A motor drive's transistors lose 10 W, which this part must carry from a soft pad, 2 mm thick once squeezed and of 5 W/m K, down to an aluminium plate of 52.5 mm radius and 4 mm thickness; the board's underside is 12 mm above the plate. Measured from the joint's axis, it must clear a ring of 21 mm radius that turns there, a standoff at x = −13, y = −46 mm and a post at x = 24, y = −41.6 mm, both up to 6.4 mm across, with the transistors between them. Each arm has three such drives, so 1,500 are needed a year.

The heat needs a short, wide path, so I fill the free space with a plain aluminium block. It is 10 mm high, which leaves the pad its 2 mm.

In plan it measures 25 × 26 mm. Its inner edge passes the turning ring with 1.5 mm to spare, its outer corners stay on the plate, and its sides clear the standoff and the post. At 10 W the block itself costs 0.010 / (167 × 0.00065) × 10 = 0.9 K, while the pad costs about 6 K. A better conductor would gain almost nothing.

6061 flat bar is sawn to length. Two M3 threads, 17 mm apart, run right through and take screws from under the plate, so no screw head comes between block and pad.

CAD program (CadQuery, mm):

```python
"""Heat block. A large bridge's heat goes through the pad into this block, and on by carrier, pillars, end shield and motor sleeve to the housing."""

import cadquery as cq

BLOCK_W, BLOCK_L, BLOCK_T, BLOCK_AT, BLOCK_PITCH, BLOCK_SCREW = 25, 26, 10, (4.5, -35.5), 17, (3, 12)  # heat block under a large bridge

block = (
    cq.Workplane("XY", origin=(*BLOCK_AT, 0))
    .box(BLOCK_W, BLOCK_L, BLOCK_T, centered=(True, True, False))
    .faces(">Z")
    .workplane()
    .rarray(BLOCK_PITCH, 1, 2, 1)
    .hole(BLOCK_SCREW[0])
)

result = block
```
